- Covers a voice unit's electronics outdoors (rain, -20 to 55 °C) and carries its tilting loudspeaker. 100 a year.
- Datum: x right from the middle, y forward from the base's rear edge, z up from the rim.
- Tray below: 68.4 mm between skirts, y 11 to 179; M4 screws from below at x ±26.5, y 21 and 170.
- Inside: boards 58 mm wide, y 30 to 160, wires up to z 32; a flat antenna under the roof.
- Knob: 9 mm bore, rear, x -11.8, z 10.1. Switch: M8, right, y 131, z 25. Socket: M10, front, x -13, z 11.5.
- SIM access: 21 x 34 mm at x 15.5, y 83.5, under a sliding hatch.
- Hinge: y 216, z 33.5; 6 mm cheeks at x -27 and 22; stop faces at y 192; M5 lock thread at y 209.9, z 7.2.
- Load: 100 N, down, rearward or sideways, up to 81 mm ahead of the hinge.

The antenna rules out a metal roof, and 100 a year does not pay for a mould, so the shell is printed in ASA, which stands sunlight. Shell and arms are one piece. The rim and the arms' undersides share one plane, which lies on the printer's bed, so bending stress in the arms runs along the layers.

The arms are 10 mm wide, notched for the cheeks, which leaves 8.5 mm on the right and 3.5 mm on the left. If the right arm takes the side load alone, 100 N x 105 mm over 8.5² x 36.5 / 6 = 440 mm³ gives 24 MPa. A load test must confirm that.

Walls are 2.5 mm thick. Corner bosses hold brass inserts for the tray's screws. The hatch runs in a dovetail slot with a floor for its seal. The knob's bore is drilled after printing and bevelled at its mouth, to lead a seal in.

The model, in build123d:

```python
"""Upper case. The shell with its band, ramps and two arms; z = 0 is its rim, and the arms' underside."""

from math import cos, radians, sin, tan
from build123d import *

M4_INSERT = 6
INSERT_HOLE, INSERT_FLANGE, FLANGE_T = {3: 4, 4: 5.6, 5: 6.4}, {4: 8, 5: 9}, 1  # heat-set inserts, by their thread
GAP = 0.2
CLAMP_H = 14
BASE_T = 12
DECK_Z = CLAMP_H + BASE_T
LOWER_H = 30
WALL = 2.5
PAD_H = 3.5
TRAY_Z = DECK_Z + LOWER_H + PAD_H
TRAY_T = 1
SHELL_W, SHELL_REAR, SHELL_FRONT, SHELL_H, SHELL_R, SHELL_CORNER = 68, 11, 179, 36.5, 3.5, 2.5
RIM_EDGE = 0.4
FLOOR_Z = TRAY_Z + TRAY_T
SHELL_Z = FLOOR_Z + FLANGE_T
SHELL_SCREW_X, SHELL_SCREW_YS, BOSS_R = 26.5, (21, 170), 5.5
SHELL_SCREWS = [(s * SHELL_SCREW_X, y) for y in SHELL_SCREW_YS for s in (-1, 1)]
BAND_X = -11.8
BAND_W = 11.4
BAND_T = 1.5
STRIP_X0, STRIP_X1, STRIP_RISE = -5, 0, 1.2
STEP_Y, RAMP_RISE, RAMP_RIGHT = 114, 3.5, 30.5
BAND_RAMP_RISE, BAND_RAMP_END = 4, 150
HATCH_Y, HATCH_L, HATCH_PROUD, HATCH_LAP = 83.5, 47, 0.5, 1
HATCH_T, HATCH_SKIRT, HATCH_DROP, DOVETAIL, LAND = 2.6, 1.8, 6, 1.2, 0.6
WINDOW_X, WINDOW_W, WINDOW_L, SEAT_PAD = 15.5, 21, 34, 7
GASKET_T = 2
GASKET_SQUEEZE = 0.5
SEAT_DEPTH = HATCH_T - HATCH_PROUD + GASKET_T - GASKET_SQUEEZE
SWITCH_Y = 131
SWITCH_Z = 86.5
SWITCH_D = 8
OUTLET_X = -13
OUTLET_Z = 73
OUTLET_D = 10
BOARD_T = 1.6
STANDOFF_L = 4
AUDIO_Z = TRAY_Z + STANDOFF_L
AUDIO_TOP = AUDIO_Z + BOARD_T
POT_AXIS = 6.5
KNOB_Z = AUDIO_TOP + POT_AXIS
KNOB_BORE = 9
SLOPE, PIVOT_Y, PIVOT_Z = 10, 216, 95
ARM_W, ARM_SHOULDER_Y, ARM_BEVEL, ARM_TIP, ARM_TIP_R = 10, 204, 5, 9, 4
ARM_TOP = ((SHELL_Z + SHELL_H - PIVOT_Z) + (PIVOT_Y - SHELL_FRONT) * tan(radians(SLOPE))) * cos(radians(SLOPE))
CHEEK_XS = (-27, 22)
CHEEK_T = 6
SIDE_GAP = 0.5
SLEEVE_D = 6
PIVOT_SLEEVE_L = 4
PIVOT_WASHER_D = 9
HEEL_BACK = 24
HEEL_SPAN = (18, 30)
ARM_FOOT_Y = 218
TILT_LOCK_R, TILT_LOCK_ANGLE = 27, -13
UP = (Align.CENTER, Align.CENTER, Align.MIN)
CUT = Mode.SUBTRACT
TO_RIGHT = (0, 90, 0)
TO_LEFT = (0, -90, 0)
TO_FRONT = (-90, 0, 0)
TO_REAR = (90, 0, 0)


def block(x0, x1, y0, y1, z0, z1, mode=Mode.ADD):
    with Locations(((x0 + x1) / 2, (y0 + y1) / 2, (z0 + z1) / 2)):
        Box(x1 - x0, y1 - y0, z1 - z0, mode=mode)


def pegs(points, d, length, way=(0, 0, 0), mode=Mode.ADD):
    """Cylinders that start at the points and run along +z, or along way."""
    with Locations(*[Location(p, way) for p in points]):
        Cylinder(d / 2, length, align=UP, mode=mode)


def holes(points, d, depth, way=(0, 0, 0)):
    pegs(points, d, depth, way, CUT)


def on(points, z):
    return [(x, y, z) for x, y in points]


def outline(points, plane=Plane.XY):
    """A polygon; a third number in a point rounds that corner."""
    with BuildSketch() as sketch:
        with BuildLine():
            Polyline(*[p[:2] for p in points], close=True)
        make_face()
        for p in points:
            if len(p) > 2:
                fillet(sketch.vertices().sort_by_distance(p[:2])[0], p[2])
    return plane * sketch.sketch


def prism(points, plane, start, end, mode=Mode.ADD):
    """That polygon, drawn out from start to end along the plane's normal."""
    extrude(outline(points, plane.offset(start)), end - start, dir=plane.z_dir, mode=mode)


def plate(size, z0, z1, at=(0, 0), mode=Mode.ADD):
    """A plate of width, length and corner radius."""
    with BuildSketch(Plane.XY.offset(z0), mode=Mode.PRIVATE) as sketch:
        with Locations(at):
            RectangleRounded(*size)
    extrude(sketch.sketch, z1 - z0, mode=mode)


def sloped(u, w):
    """Forward and up from the pivot, for a point u up the arms' slope and w square to it."""
    a = radians(SLOPE)
    return u * cos(a) - w * sin(a), u * sin(a) + w * cos(a)


ACROSS = Plane((0, 0, 0), x_dir=(1, 0, 0), z_dir=(0, -1, 0))  # points are (x, z); it faces the rear


def section(points, y0, y1, mode=Mode.ADD):
    prism(points, ACROSS, -y1, -y0, mode)


BAND_XS, BAND_REAR = (BAND_X - BAND_W / 2, BAND_X + BAND_W / 2), SHELL_REAR - BAND_T


def room_outline(wall):
    """The shell's inside, with a boss in each corner."""
    w, boss, rear, front = SHELL_W / 2 - wall, SHELL_SCREW_X - BOSS_R, SHELL_SCREW_YS[0] + BOSS_R, SHELL_SCREW_YS[1] - BOSS_R
    side = [(boss, SHELL_REAR + wall), (boss, rear, BOSS_R - 1), (w, rear), (w, front), (boss, front, BOSS_R - 1), (boss, SHELL_FRONT - wall)]
    return side + [(-x, *rest) for x, *rest in reversed(side)]


def hatch_section(play, bottom, top, lift=0):
    """The hatch's dovetail as (y, z) from the shell's rim."""
    half, neck = HATCH_L / 2 + play, SHELL_H - LAND + lift
    side = [(half + DOVETAIL, bottom), (half + DOVETAIL, neck - DOVETAIL), (half, neck), (half, top)]
    return [(HATCH_Y + y, z) for y, z in side] + [(HATCH_Y - y, z) for y, z in reversed(side)]


def tilt_lock(tilt=0):
    """Forward and up from the pivot: where the lock's stud passes the right cheek at that tilt."""
    a = radians(TILT_LOCK_ANGLE - tilt)
    return TILT_LOCK_R * sin(a), -TILT_LOCK_R * cos(a)


LUG_FACES = (CHEEK_XS[0] - CHEEK_T / 2 - SIDE_GAP, CHEEK_XS[1] + CHEEK_T / 2 + SIDE_GAP)
STUD_Y, STUD_Z = PIVOT_Y + tilt_lock()[0], PIVOT_Z + tilt_lock()[1]

w, top, ceiling = SHELL_W / 2, SHELL_H, SHELL_H - WALL
(band0, band1), pivot_z = BAND_XS, PIVOT_Z - SHELL_Z
with BuildPart() as shell:
    section([(-w + RIM_EDGE, 0), (w - RIM_EDGE, 0), (w, RIM_EDGE), (w, top, SHELL_R), (-w, top, SHELL_R), (-w, RIM_EDGE)], SHELL_REAR, SHELL_FRONT)
    fillet(shell.faces().sort_by(Axis.Y)[0].edges().filter_by_position(Axis.Z, 2, top + 1), SHELL_CORNER)
    # arms, each notched for a cheek; the notch's upright end is the stop for the cheek's heel
    tip, chin = [(PIVOT_Y + y, pivot_z + z) for y, z in (sloped(ARM_TIP, ARM_TOP), sloped(ARM_TIP, -ARM_TOP))]
    arm = [(SHELL_FRONT, top), (*tip, ARM_TIP_R), (*chin, 7), (ARM_FOOT_Y, 0), (SHELL_FRONT, 0)]
    stop_y, stop_top = PIVOT_Y - HEEL_BACK, pivot_z - HEEL_SPAN[0] + 1
    prism(arm, Plane.YZ, -w, -w + ARM_W)
    prism(arm, Plane.YZ, w - ARM_W, w)
    block(CHEEK_XS[1] - CHEEK_T / 2, w - ARM_W, SHELL_FRONT, stop_y, 0, stop_top)
    prism([(stop_y, 0), (2 * PIVOT_Y, 0), (2 * PIVOT_Y, 2 * top), (ARM_SHOULDER_Y, 2 * top), (ARM_SHOULDER_Y, pivot_z + 3), (stop_y, stop_top)], Plane.YZ, *LUG_FACES, CUT)
    holes([(-w, PIVOT_Y, pivot_z)], SLEEVE_D + GAP, SHELL_W, TO_RIGHT)
    for face, s, way in zip(LUG_FACES, (-1, 1), (TO_LEFT, TO_RIGHT)):
        holes([(face + s * (PIVOT_SLEEVE_L - SIDE_GAP - GAP), PIVOT_Y, pivot_z)], PIVOT_WASHER_D + 0.6, ARM_W, way)
    holes([(LUG_FACES[1], STUD_Y, STUD_Z - SHELL_Z)], INSERT_HOLE[5], ARM_W, TO_RIGHT)
    holes([(LUG_FACES[1], STUD_Y, STUD_Z - SHELL_Z)], INSERT_FLANGE[5] + 2 * GAP, FLANGE_T - SIDE_GAP, TO_RIGHT)
    prism([(w, PIVOT_Y + ARM_BEVEL), (w, PIVOT_Y + 3 * ARM_BEVEL), (w - ARM_BEVEL, PIVOT_Y + 3 * ARM_BEVEL)], Plane.XY, 0, 2 * top, CUT)
    # the room, with its screw bosses and the pad under the hatch
    prism(room_outline(WALL), Plane.XY, 0, ceiling, CUT)
    holes(on(SHELL_SCREWS, 0), INSERT_HOLE[4], M4_INSERT + 2)
    block(STRIP_X1 - WALL, w - WALL + 1, HATCH_Y - HATCH_L / 2 - 4, HATCH_Y + HATCH_L / 2 + 4, top - SEAT_PAD, ceiling + 0.5)
    # band, strip and ramps
    band_top = top + BAND_T
    prism([(BAND_REAR, 0), (SHELL_REAR + 1, 0), (SHELL_REAR + 1, top - 2), (SHELL_FRONT, top - 2), (SHELL_FRONT, band_top), (BAND_RAMP_END, band_top),
           (STEP_Y - 1, band_top + BAND_RAMP_RISE), (STEP_Y - 1, band_top), (BAND_REAR, band_top)], Plane.YZ, band0, band1)
    prism([(SHELL_REAR, top - SHELL_CORNER), (SHELL_FRONT, top - 2), (SHELL_FRONT, top + STRIP_RISE), (STEP_Y, top + RAMP_RISE + 0.5),
           (STEP_Y, top + STRIP_RISE), (SHELL_REAR, top + STRIP_RISE)], Plane.YZ, STRIP_X0, STRIP_X1)
    prism([(STEP_Y, top), (SHELL_FRONT, top), (STEP_Y, top + RAMP_RISE)], Plane.YZ, band1, RAMP_RIGHT)
    # the hatch's way and window
    prism(hatch_section(GAP, top - SEAT_DEPTH, top + 1), Plane.YZ, STRIP_X1, w, CUT)
    block(w + HATCH_LAP - HATCH_SKIRT - GAP, w, HATCH_Y - HATCH_L / 2 - GAP, HATCH_Y + HATCH_L / 2 + GAP, top + HATCH_PROUD - HATCH_DROP - GAP, top, CUT)
    plate((WINDOW_W, WINDOW_L, 3), top - SEAT_PAD, top, (WINDOW_X, HATCH_Y), CUT)
    # knob, switch and the head's socket
    holes([(BAND_X, BAND_REAR, KNOB_Z - SHELL_Z)], KNOB_BORE, BAND_T + WALL, TO_FRONT)
    with Locations(Location((BAND_X, BAND_REAR, KNOB_Z - SHELL_Z), TO_FRONT)):
        Cone(KNOB_BORE / 2 + RIM_EDGE, KNOB_BORE / 2, RIM_EDGE, align=UP, mode=CUT)  # leads the O-ring in
    holes([(w, SWITCH_Y, SWITCH_Z - SHELL_Z)], SWITCH_D + GAP, WALL, TO_LEFT)
    holes([(OUTLET_X, SHELL_FRONT, OUTLET_Z - SHELL_Z)], OUTLET_D + GAP, WALL, TO_REAR)

result = shell.part
```
